Hydraulic pumps on an orchard machine draw 60 l/min from a welded steel oil tank through a hose of 45 mm bore. The tank's floor is 3 mm thick, and the hose comes to it vertically from below. Design the connection between the two; 25 are needed a year. Taking the floor's underside as datum, the hose and its clamp want at least 35 mm of straight length below it. Sludge settles up to 10 mm deep on the floor's inner face and must stay in the tank. Oil should pass at less than 1 m/s so that the pumps don't starve when cold. The joint must stay oil-tight under engine shake.

This can be a plain length of tube, sawn square and welded through the floor. Mild steel S235 welds readily to the tank, and there is no pressure to speak of.

The hose fixes the outside at 45 mm. A 3 mm wall leaves a bore of 39 mm, or 1,195 mm². At 60 l/min the oil moves at 0.001 / 0.001195 = 0.84 m/s, under the limit.

The tube is 60 mm long. It stands 45 mm below the floor's underside, which gives the hose and clamp their 35 mm and keeps the clamp off the weld. The other 15 mm go up through the 3 mm floor and end 12 mm above its inner face, over the sludge.

The part in CadQuery (millimetres):

```python
"""Suction spigot. Takes the suction hose; it ends above the sludge on the floor.

z = 0 is the ground under the machine; the underside of the tank's floor lies at z = 598.5.
"""

import cadquery as cq

OIL_TANK = (930, 1230, 246, 600, 870)  # rear, front, half width, bottom, top
OIL_TANK_SHELL_T = 3
OIL_TANK_FLOOR = OIL_TANK[3] - OIL_TANK_SHELL_T / 2
SUCTION_SPIGOT_SECTION = (45, 3)  # 60 l/min pass it at 0.84 m/s
SUCTION_SPIGOT_SPAN = (OIL_TANK_FLOOR - 45, OIL_TANK_FLOOR + 15)

result = (
    cq.Workplane("XY")
    .workplane(offset=SUCTION_SPIGOT_SPAN[0])
    .circle(SUCTION_SPIGOT_SECTION[0] / 2)
    .circle(SUCTION_SPIGOT_SECTION[0] / 2 - SUCTION_SPIGOT_SECTION[1])
    .extrude(SUCTION_SPIGOT_SPAN[1] - SUCTION_SPIGOT_SPAN[0])
)
```
